We need the floor of a stacker's drive compartment, with its underside 383 mm above the ground. The datum is the steering axis on the truck's middle, x toward the forks.

A steering module bolts up from below and pushes up with as much as 9 kN. Its 295 mm bearing rises through the deck, as do a motor and an encoder at y = ±189, within ±46 in x and ±35 of those centres in y. Its M10 threads are at (±102, ±150) and (±70, ±218), its 8 mm dowels at (−80, ±184).

On top stand a tiller well (M8 at −194 and −154, y = ±88), a pump (M8 at 95, y = −275 and −325), a horn (M5 at −56 and 36, y = 305) and battery rails. Two scanner hangers hang below at (−164, ±210), turned 45° outward, and must be levelled from above. The band round the body hangs below too, on M6 screws from above at (−90, ±364) and (180, ±364). Cables and a hose pass at (230, ±280) and (−166, ±285) in 44 mm bushes.

The body allows ±400 in width, a nose at −216 and 60 mm corners. A wall 510 wide stands at x = 259. Build rate: 120 a year.

The wheel pushes the module up against the underside, so its screws don't carry the wheel's load. That lets a plain flat plate do the work: 15 mm S355, cut by laser.

One opening serves the whole module. A 301 mm hole leaves 3 mm round the bearing, and a slot of 100 by 456 across it leaves 4 mm to the motor's and encoder's flanges. Eight 11 mm holes take M10 screws from above. The dowels enter 8.2 mm holes, so the module locates itself as it is raised.

Well, pump and horn are screwed into the plate. Its 15 mm gives the M8 screws nine turns or more, and no nuts are needed over the gears. At each scanner hanger, two clearance holes pull and two M6 threads take jack screws that push, which levels it.

The outline keeps 3 mm inside the body at nose and sides. At the rear it is cut to fit the wall, with an ear past each end. It is welded in and powder-coated.

The part in OpenSCAD (millimetres):

```openscad
// Deck plate. x = 0 is the heel of the forks, so the steering axis stands at x = -510; z = 0 is the ground.

$fn = 96;
eps = 0.1;

SIDES = [-1, 1];  // right, left
CLEARANCE_6 = 6.6;
CLEARANCE_10 = 11;

HALF = 400;  // half of the width
NOSE = -726;
CORNER_R = 60;
BAND_T = 3;
PLATE_Z0 = 383;  // deck plate
PLATE_Z1 = 398;
PLATE_HALF = 397;
POST_X0 = -196;
POST_Y1 = 340;
POST_LEAN = 53;
STRIP_X1 = -190;
TAB_L = 40;
TAB_EDGE = 7;
MAST_FRONT = -137;
MAST_DEEP = 102;
MAST_Y = 255;
MAST_BACK = MAST_FRONT - MAST_DEEP;
WALL_T = 12;
WALL_X = MAST_BACK - WALL_T;
STEER_X = -510;
SLEW_D = 295;
MODULE = 3;
GEAR_TEETH = 108;
PINION_TEETH = 18;
GEAR_CENTRES = MODULE * (GEAR_TEETH + PINION_TEETH) / 2;
DOWEL_HOLE = 8.2;
WELL_HALF = 109;
SCANNER_X = -674;
SCANNER_Y = 210;
HANGER_CLAMP = -22;
HANGER_JACK = 11;
SCANNER_TURN = 45;  // out over the corners: each field of 270 degrees runs along the nose and along its own side
PUMP_X = -515;
PUMP_Y = -300;
PUMP_BLOCK = [130, 120, 60];

// Hole centres: x, y
HANGER_HOLES = [for (s = SIDES) [s * 18, HANGER_CLAMP]];
JACK_SCREWS = [for (s = SIDES) [0, HANGER_CLAMP + s * HANGER_JACK]];  // against the hanger's two screws they level the scan plane
BAND_SCREWS = [for (s = SIDES, x = [-600, -330]) [x, s * (HALF - BAND_T - TAB_L + TAB_EDGE)]];
MODULE_SCREWS = [for (p = [[102, 150], [70, 218]], u = SIDES, v = SIDES) [u * p[0], v * p[1]]];
DOWELS = [for (s = SIDES) [-80, s * 184]];
PUMP_FACE = PUMP_X + PUMP_BLOCK[0] / 2;
PUMP_FOOT_SCREWS = [for (s = SIDES) [PUMP_FACE + 35, PUMP_Y + s * 25]];
HORN = [-520, 305];
HORN_SCREWS = [for (s = SIDES) HORN + [s * 46, 0]];
WELL_SCREWS = [for (s = SIDES, x = [-704, -664]) [x, s * (WELL_HALF - 21)]];
PLATE_WAYS = [[-280, -280], [-280, 280], [-676, -285], [-676, 285]];  // through the deck plate: x, y
WAY_D = 44;

inset = HALF - PLATE_HALF;
ear = STRIP_X1 - 4;
r = SLEW_D / 2 + 3;

module holes(seats, d) {
    for (p = seats) translate(p) circle(d = d);
}

module at_hangers() {
    for (s = SIDES)
        translate([SCANNER_X, s * SCANNER_Y])
            rotate(90 - s * SCANNER_TURN)
                children();
}

module blank() {
    corner = CORNER_R - inset;
    difference() {
        hull() {
            for (s = SIDES)
                translate([NOSE + inset + corner, s * (PLATE_HALF - corner)])
                    circle(r = corner);
            polygon([
                [POST_X0 - POST_LEAN, -PLATE_HALF],
                [ear, -POST_Y1 + 5],
                [ear, POST_Y1 - 5],
                [POST_X0 - POST_LEAN, PLATE_HALF]
            ]);
        }
        // room for the mast between the ears
        translate([WALL_X, -MAST_Y])
            square([ear - WALL_X + eps, 2 * MAST_Y]);
    }
}

module steering_cutout() {
    circle(r = r, $fn = 360);
    offset(r = 8) offset(delta = -8)
        square([100, 2 * (GEAR_CENTRES + 39)], center = true);
    holes(MODULE_SCREWS, CLEARANCE_10);
    holes(DOWELS, DOWEL_HOLE);
}

translate([0, 0, PLATE_Z0])
    linear_extrude(height = PLATE_Z1 - PLATE_Z0)
        difference() {
            blank();
            translate([STEER_X, 0]) steering_cutout();
            holes(HORN_SCREWS, 5);
            at_hangers() {
                holes(JACK_SCREWS, 6);
                holes(HANGER_HOLES, CLEARANCE_6);
            }
            holes(PUMP_FOOT_SCREWS, 8);
            holes(WELL_SCREWS, 8);
            holes(BAND_SCREWS, CLEARANCE_6);
            holes(PLATE_WAYS, WAY_D);
        }
```
